The link carries a robot's outer arm from shoulder to elbow. Datum: shoulder axis, z 0 at the shoulder gear's output face; elbow axis at x −200.

Shoulder output, below: 60 mm flange, eight M8 threads on 42, dowel at radius 25.5, 22.5°. The gear's 86 mm case ends at z −3.
Elbow output, above, face at z 14: 60 mm flange, eight M6 on 32, dowel at radius 25.5, −22.5°. A 68 mm seal starts at z 17.
Dowels are 4 mm.

Two stop pins, 12 mm spigots 20 long, hang at (−52.8, ±45.9) and take 1.5 kN. An M6 stop screw stands at (−155.5, 0). Setting pins of 6 mm pass at (−38, 45) and (−200, 44).

Room: y ±57, z −31 to 34; within 50 mm of the elbow axis the outer arm's stop screws hang down to z 23.5. Loads: 98 N m at the shoulder; 330 N upward, 200 mm beyond the elbow. Low inertia counts. 400 a year, indoors.

Stiffness and true seats decide this piece, so it is milled from 6061 plate in two set-ups. It is 42 mm thick, from z −26 to 16, with round ends of R56 and R52.

From below, a 90 mm well clears the shoulder gear's case and leaves 16 mm of metal under the M8 heads. A 50 mm well, 25 deep, takes the M6 heads at the elbow and leaves 15 mm. Each output flange sits in a 60 mm seat, 2 deep, which centres it.

Two pockets of 80 × 35, 30 deep, take out 0.44 kg. They leave a 12 mm top skin and an 8 mm rib. At 330 N this section carries 110 N m, which gives about 8 MPa, so strength is no question. The R11 corners admit a stout cutter.

The pins' holes are reamed 21 deep for a press fit. The link is painted with its seats masked.

The part in CadQuery (millimetres):

```python
"""Inner link. z = 0 is its underside, 26 below the shoulder gear's output face; x and y are the brief's."""

import math
import cadquery as cq

LINK = 200                                  # shoulder to elbow
LEAD_IN = 0.5                               # chamfer on seats
PITCH = {3: 0.5, 4: 0.7, 5: 0.8, 6: 1, 8: 1.25}
CLEAR = {3: 3.4, 4: 4.5, 5: 5.5, 6: 6.6, 8: 9}
DOWEL_D = 4
DOWEL_IN = 8
PRESS_HOLE = DOWEL_D - 0.01
ZERO_PIN_D = 6
BASE_TOP = 183
SHOULDER_ZERO, ELBOW_ZERO = (-38, 45), (0, 44)                  # a 6 pin through the link sets each axis to zero
GEAR_25 = dict(flange=107, body=86, pilot=67, circle=96, height=46, body_end=43, spline=63.5, out_circle=42, out_m=8, dowel=48)
GEAR_20 = dict(flange=93, body=72, pilot=56, circle=82, height=38, body_end=29, spline=51, out_circle=32, out_m=6, dowel=43)
OUTPUT_DOWEL_R = 25.5
GEAR_SCREW_START = 22.5
OUTPUT_D = 60
OUTPUT_SINK = 2
ADAPTER_RING = 9
LINK_BOTTOM, LINK_T, LINK_R_SHOULDER, LINK_R_ELBOW = 212, 42, 56, 52
LINK_WELL, ELBOW_WELL, ELBOW_WELL_DEPTH = 90, 50, 25
LINK_POCKET, LINK_POCKET_X, LINK_POCKET_Y, LINK_POCKET_DEPTH, LINK_POCKET_R = (80, 35), -108, 21.5, 30, 11
PIN_R = 70
PIN_ANGLE = 41
PIN_SPIGOT, PIN_SUNK = 12, 20                                   # solid, pressed into the link
SLEEVE_R = 44.5
EDGE_BREAK = 1
SHOULDER_GEAR_Z = BASE_TOP + ADAPTER_RING
SHOULDER_OUTPUT_Z = SHOULDER_GEAR_Z + GEAR_25["height"]


def tan(angle):
    return math.tan(math.radians(angle))


def polar(r, angle, about=(0, 0)):
    return about[0] + r * math.cos(math.radians(angle)), about[1] + r * math.sin(math.radians(angle))


def ring(d, count, start=0, about=(0, 0)):
    return [polar(d / 2, start + 360 * k / count, about) for k in range(count)]


def core_depth(m, depth):
    """How deep the tap drill goes under a blind thread."""
    return depth + 2 * PITCH[m]


def pilot_drill(d):
    """The drill that goes before a reamer, and 1 deeper."""
    return round(d) - (0.2 if d < 13 else 0.5)


STOP_PINS = [polar(PIN_R, 180 + s * PIN_ANGLE) for s in (-1, 1)]
LINK_STOP = (SLEEVE_R - LINK, 0)
OUTPUT_DOWEL = polar(OUTPUT_DOWEL_R, GEAR_SCREW_START)
LINK_DOWELS = [OUTPUT_DOWEL, polar(OUTPUT_DOWEL_R, -GEAR_SCREW_START, (-LINK, 0))]
LINK_ZEROS = [SHOULDER_ZERO, (ELBOW_ZERO[0] - LINK, ELBOW_ZERO[1])]
LINK_TOP_THREAD = (6, 13, [LINK_STOP])


def turned(face, points, places):
    """Turned tools at places on a face, from half of their section, as (radius, z)."""
    tool = cq.Workplane("XZ").polyline(points).close().revolve(360, (0, 0), (0, 1)).val()
    return cq.Workplane(face).pushPoints(places).eachpoint(lambda place: tool.moved(place), True)


def tap(face, m, depth, places):
    """Blind threads, sunk into a face."""
    core, bottom = (m - PITCH[m]) / 2, core_depth(m, depth)
    return turned(face, [(0, 0), (m / 2, 0), (m / 2, -depth), (core, -depth), (core, -bottom), (0, -bottom - core * tan(31))], places)


def ream(face, d, depth, places):
    """Blind reamed holes."""
    core = pilot_drill(d) / 2
    return turned(face, [(0, 0), (d / 2, 0), (d / 2, -depth), (core, -depth), (core, -depth - 1), (0, -depth - 1 - core * tan(31))], places)


def drill(face, d, depth, places):
    return cq.Workplane(face).pushPoints(places).circle(d / 2).extrude(-depth)


def seat(face, d, depth, place=(0, 0)):
    """A bore with its lead-in."""
    return turned(face, [(0, 0), (d / 2 + LEAD_IN, 0), (d / 2, -LEAD_IN), (d / 2, -depth), (0, -depth)], [place])


def above(z):
    return cq.Plane(origin=(0, 0, z), xDir=(1, 0, 0), normal=(0, 0, 1))


def beneath(z):
    """A face that looks down; places on it are given by flipped()."""
    return cq.Plane(origin=(0, 0, z), xDir=(1, 0, 0), normal=(0, 0, -1))


def flipped(places):
    return [(x, -y) for x, y in places]


def two_ended(x0, r0, x1, r1):
    """Two round ends and the straight sides between them."""
    angle = math.degrees(math.acos((r0 - r1) / (x1 - x0)))
    a, b = polar(r0, angle, (x0, 0)), polar(r1, angle, (x1, 0))
    return (
        cq.Workplane("XY")
        .moveTo(*a)
        .threePointArc((x0 - r0, 0), (a[0], -a[1]))
        .lineTo(b[0], -b[1])
        .threePointArc((x1 + r1, 0), b)
        .close()
    )


def link_outline():
    return two_ended(-LINK, LINK_R_ELBOW, 0, LINK_R_SHOULDER)


def link_pockets():
    """Two pockets in the underside, with a rib between them."""
    return (
        cq.Workplane("XY")
        .pushPoints([(LINK_POCKET_X, -LINK_POCKET_Y), (LINK_POCKET_X, LINK_POCKET_Y)])
        .rect(*LINK_POCKET)
        .extrude(LINK_POCKET_DEPTH)
        .edges("|Z")
        .fillet(LINK_POCKET_R)
    )


LINK_SHOULDER_SEAT = SHOULDER_OUTPUT_Z - LINK_BOTTOM

link = (
    link_outline()
    .extrude(LINK_T)
    .edges("<Z or >Z")
    .chamfer(EDGE_BREAK)
    .cut(link_pockets())
    .cut(seat(beneath(0), LINK_WELL, LINK_SHOULDER_SEAT - OUTPUT_SINK))
    .cut(seat(beneath(LINK_SHOULDER_SEAT - OUTPUT_SINK), OUTPUT_D, OUTPUT_SINK))
    .cut(drill(above(LINK_T), CLEAR[8], LINK_T, ring(GEAR_25["out_circle"], 8)))
    .cut(seat(beneath(0), ELBOW_WELL, ELBOW_WELL_DEPTH, (-LINK, 0)))
    .cut(seat(above(LINK_T), OUTPUT_D, OUTPUT_SINK, (-LINK, 0)))
    .cut(drill(above(LINK_T), CLEAR[6], LINK_T, ring(GEAR_20["out_circle"], 8, 0, (-LINK, 0))))
    .cut(ream(beneath(0), PIN_SPIGOT, PIN_SUNK + 1, flipped(STOP_PINS)))
)
for place in flipped(STOP_PINS):
    link = link.cut(seat(beneath(0), PIN_SPIGOT, 1, place))
link = (
    link
    .cut(ream(beneath(LINK_SHOULDER_SEAT), PRESS_HOLE, DOWEL_IN, flipped(LINK_DOWELS[:1])))
    .cut(ream(above(LINK_T - OUTPUT_SINK), PRESS_HOLE, DOWEL_IN, LINK_DOWELS[1:]))
    .cut(drill(above(LINK_T), ZERO_PIN_D, LINK_T, LINK_ZEROS))
    .cut(tap(above(LINK_T), *LINK_TOP_THREAD))
)

result = link
```
